Design the carrier for a robot arm's control electronics. It closes a round opening in the arm's base plate and is taken out downwards for service. Measured from the bench top, the opening is 108 mm across and 12 mm high. Four recesses on its two centrelines are 14 mm wide and 5 mm high, with M3 threads in their roofs on a 124 mm circle. Their outer ends are round about these threads, and the corners where they meet the opening are rounded to 6.5 mm.

Upwards it carries a computer with M3 holes at (-30, 31.5) and (30, -31.5), and four M3 posts of a power board at (±20, ±37), all from the centre and with X along one pair of recesses. The computer gives off 10 W, which should go into the bench. The parts weigh well under 1 kg. The room is dry, and 100 are needed yearly.

The heat has to leave through the underside, so the tray is a solid disc of 6061-T6 that lies flat on the bench. It is milled from plate, 107.4 mm across, which leaves 0.3 mm all round in the opening.

Its full 12 mm thickness brings the floor level with the top of the opening. It also gives the M3 threads 7.5 mm of depth while their drill holes stop 3.7 mm short of the underside, so the contact face stays unbroken there.

Four ears, 13.4 mm wide and 5 mm thick, fill the recesses. Their screws enter from below in counterbores 3.2 mm deep, which hide a 3 mm head and leave 1.8 mm of metal under it. That is enough for a tray that carries only its own boards. The corners beside the ears have a 6.5 mm radius for the cutter.

The model, in build123d:

```python
"""Tray. Carries the computer and the power board, and takes their heat to the table."""

import math
from typing import NamedTuple
from build123d import *

UP = (Align.CENTER, Align.CENTER, Align.MIN)
PITCH = {2: 0.4, 2.5: 0.45, 3: 0.5, 4: 0.7, 5: 0.8, 6: 1.0}
CLEARANCE = {2.5: 2.9, 3: 3.4, 4: 4.5, 5: 5.5, 6: 6.6, 8: 9}
COUNTERBORE = {3: 6.5, 4: 8, 5: 9.5, 6: 11}
LEAD_IN = 0.5
CORNER = 6.5  # inside corners of milled pieces


def polar(radius, angle, z=0):
    return Vector(radius * math.cos(math.radians(angle)), radius * math.sin(math.radians(angle)), z)


def spaced(count, start=0):
    return [start + k * 360 / count for k in range(count)]


def bolt_circle(diameter, angles, z=0):
    return [polar(diameter / 2, a, z) for a in angles]


class Holes(NamedTuple):
    kind: str  # drill, tap, ream, counterbore, countersink or seat
    d: float
    depth: float
    way: tuple  # into the metal
    places: list
    through: bool = False

    @property
    def drilled(self):
        """Depth of the drill's full diameter in a blind hole."""
        return self.depth + {"tap": 1.6 * PITCH.get(self.d, 0), "ream": 0.7}.get(self.kind, 0)

    def moved(self, place):
        return self._replace(way=tuple((place * Pos(self.way)).position - place.position), places=[(place * Pos(p)).position for p in self.places])


def bore(*patterns):
    """Cuts these holes into the part that is being built."""
    for holes in patterns:
        with Locations(*[Plane(p, z_dir=holes.way) for p in holes.places]):
            if holes.kind == "countersink":
                Cone(holes.d / 2, holes.d / 2 - holes.depth, holes.depth, align=UP, mode=Mode.SUBTRACT)
            else:
                Cylinder(holes.d / 2, holes.depth, align=UP, mode=Mode.SUBTRACT)
            if holes.kind == "tap" and not holes.through:
                Cylinder((holes.d - PITCH[holes.d]) / 2, holes.drilled, align=UP, mode=Mode.SUBTRACT)
            if holes.kind == "ream" and not holes.through:
                Cylinder(holes.d / 2 - 0.1, holes.drilled, align=UP, mode=Mode.SUBTRACT)
            if holes.kind == "seat":
                Cone(holes.d / 2 + LEAD_IN, holes.d / 2, LEAD_IN, align=UP, mode=Mode.SUBTRACT)


SPIGOT = 2


def round_corners(sketch, inside=CORNER, outside=3):
    """The sketch with its corners rounded: the inside ones for the cutter."""
    face = sketch.face()
    for hollow, radius in ((True, inside), (False, outside)):
        share = {v: sum(face.is_inside(Vector(v) + polar(0.2, a)) for a in spaced(36, 3)) for v in face.vertices()}
        corners = [v for v, n in share.items() if (n > 19 if hollow else n < 17)]
        face = face.fillet_2d(radius, corners) if corners and radius else face
    return face


PLATE_T = 10
DECK = PLATE_T + SPIGOT  # the tray's floor, level with the top of the opening
TRAY_HOLE, TRAY_PLAY, TRAY_PCD, TRAY_EAR, TRAY_SINK = 108, 0.6, 124, (14, 5), 3.2  # the electronics come out below on a tray
COMPUTER_SCREWS = [(-30, 31.5), (30, -31.5)]
POWER_HOLES = [(x, y) for x in (-20, 20) for y in (-37, 37)]


def tray_outline(play, eared):
    with BuildSketch() as outline:
        Circle((TRAY_HOLE - play) / 2)
        for angle in (0, 90)[:2 * eared]:
            SlotCenterToCenter(TRAY_PCD, TRAY_EAR[0] - play, rotation=angle)
    return round_corners(outline.sketch, CORNER, 0) if eared else outline.sketch


def tray_holes():
    seats = bolt_circle(TRAY_PCD, spaced(4))
    return {"screws": Holes("drill", CLEARANCE[3], TRAY_EAR[1], (0, 0, 1), seats, True), "heads": Holes("counterbore", COUNTERBORE[3], TRAY_SINK, (0, 0, 1), seats),
            "inside": Holes("tap", 3, 7.5, (0, 0, -1), [Vector(x, y, DECK) for x, y in COMPUTER_SCREWS + POWER_HOLES])}


with BuildPart() as tray:
    extrude(tray_outline(TRAY_PLAY, False), DECK)
    extrude(tray_outline(TRAY_PLAY, True), TRAY_EAR[1], (0, 0, 1))
    bore(*tray_holes().values())

result = tray.part
```
